Each leg of a walking toy is swung by a lever that a crank pin moves to and fro. Design that lever, 200,000 a year.

Datum: hip axis along Y, X toward the crank, y = 0 at the lever's inner face (mm).
- Crank: axis at x = 45.5, pin 5 across on a 9.3 throw. Beside the pin the lever has room from y = -0.4 to 3.3.
- Inner bearing: a fixed stud 7.8 across, from y = 0 to 7.
- Outer bearing: a 13.25 bore in the body's wall, y = 3.1 to 9.
- Leg: a 9 square seat, 5 deep, starting at y = 9.3, and a 2.6 x 8 screw on the axis whose head bears at y = 16.1.
- Force on the pin: up to 5 N walking, 8 N with the leg held, and 58 N at the ends of the swing when a child shoves the foot.
- Greased, indoors.

The pin slides in this lever and the hub turns in two bearings, so it is PA6, tough and good at sliding. One injection moulding holds lever, hub and key.

The slot is 5.2 wide and runs from x = 33.3 to 57.7, which covers the pin's travel of 36.2 to 54.8. The lever is 2.8 thick and leaves 0.4 and 0.5 to its neighbours. It tapers from 17 wide at the hub to 13 at the tip.

The shove decides the section. Beside the slot each rail is about 4.8 wide at its inner end, and 58 N bends it with roughly 58 x 24.4 / 4 = 354 N mm. Over 10.8 mm³ that is 33 MPa. Moist nylon yields not far above, so this spot needs a test.

The hub is 13 across with an 8 bore, 7.4 deep, so the stud carries it inside while the wall carries it outside. The square key, 4.9 long, takes the leg's torque, and the screw only holds the leg on.

The model, in CadQuery:

```python
"""Rocker. It swings a leg by its square end."""

import math
import cadquery as cq

DRAFT, SLIGHT = 1, 0.7  # degrees; on the lever's rim; on the key and the screw's hole. Slot, stud's bore and hub have none
CRANK_REACH, CRANK_THROW = 45.5, 9.3  # from the hip axis to the crank's axis, and from there to its pin
PILOT = 2.1
PLAY, LEAD_IN = 0.2, 0.5
CRANK_PIN = 5
ROCKER_THICK = 2.8
HUB = 13
HUB_L = 9.3
HUB_BORE = 8
HUB_BORE_L = 7.4
KEY = 9
KEY_L = 5
ROCKER_HALF = (8.5, 6.5)

far, slot, (root, tip) = CRANK_REACH + CRANK_THROW, (CRANK_PIN + PLAY) / 2, ROCKER_HALF
top = HUB_L + KEY_L

# The hub and the round root of the arm, turned about Y
rim = HUB / 2 + 2.5
hub = (
    cq.Workplane("XY")
    .polyline([
        (0, 0),
        (rim, 0),
        (rim - ROCKER_THICK * math.tan(math.radians(DRAFT)), ROCKER_THICK),
        (HUB / 2, ROCKER_THICK),
        (HUB / 2, HUB_L - 0.3),
        (HUB / 2 - 0.3, HUB_L),
        (0, HUB_L),
    ])
    .close()
    .revolve(360, (0, 0), (0, 1))
)

# The arm; on the ZX plane a point is (z, x)
arm_outline = (
    cq.Sketch()
    .polygon([(-root, 0), (-tip, far + tip), (tip, far + tip), (root, 0), (-root, 0)])
    .vertices(">Y")
    .fillet(tip - 0.5)
)
arm = cq.Workplane("ZX").placeSketch(arm_outline).extrude(ROCKER_THICK, taper=DRAFT)

# The square end
key_outline = cq.Sketch().rect(KEY, KEY).vertices().fillet(1)
key = (
    cq.Workplane("ZX", origin=(0, HUB_L, 0))
    .placeSketch(key_outline)
    .extrude(KEY_L - 0.1, taper=SLIGHT)
)

# The slot for the crank's pin
crank_slot = (
    cq.Workplane("ZX", origin=(CRANK_REACH, 0, 0))
    .rect(2 * slot, 2 * (CRANK_THROW + slot + 0.3))
    .extrude(ROCKER_THICK)
    .edges("|Y")
    .fillet(slot - 0.05)
)

# The bore for the fixed stud with its lead-in, and the screw's hole
screw = (PILOT + 0.1) / 2
bore = (
    cq.Workplane("XY")
    .polyline([
        (0, 0),
        (HUB_BORE / 2 + LEAD_IN, 0),
        (HUB_BORE / 2, LEAD_IN),
        (HUB_BORE / 2, HUB_BORE_L),
        (screw - (top - HUB_BORE_L) * math.tan(math.radians(SLIGHT)), HUB_BORE_L),
        (screw, top),
        (0, top),
    ])
    .close()
    .revolve(360, (0, 0), (0, 1))
)

result = hub.union(arm).union(key).cut(crank_slot).cut(bore)
```
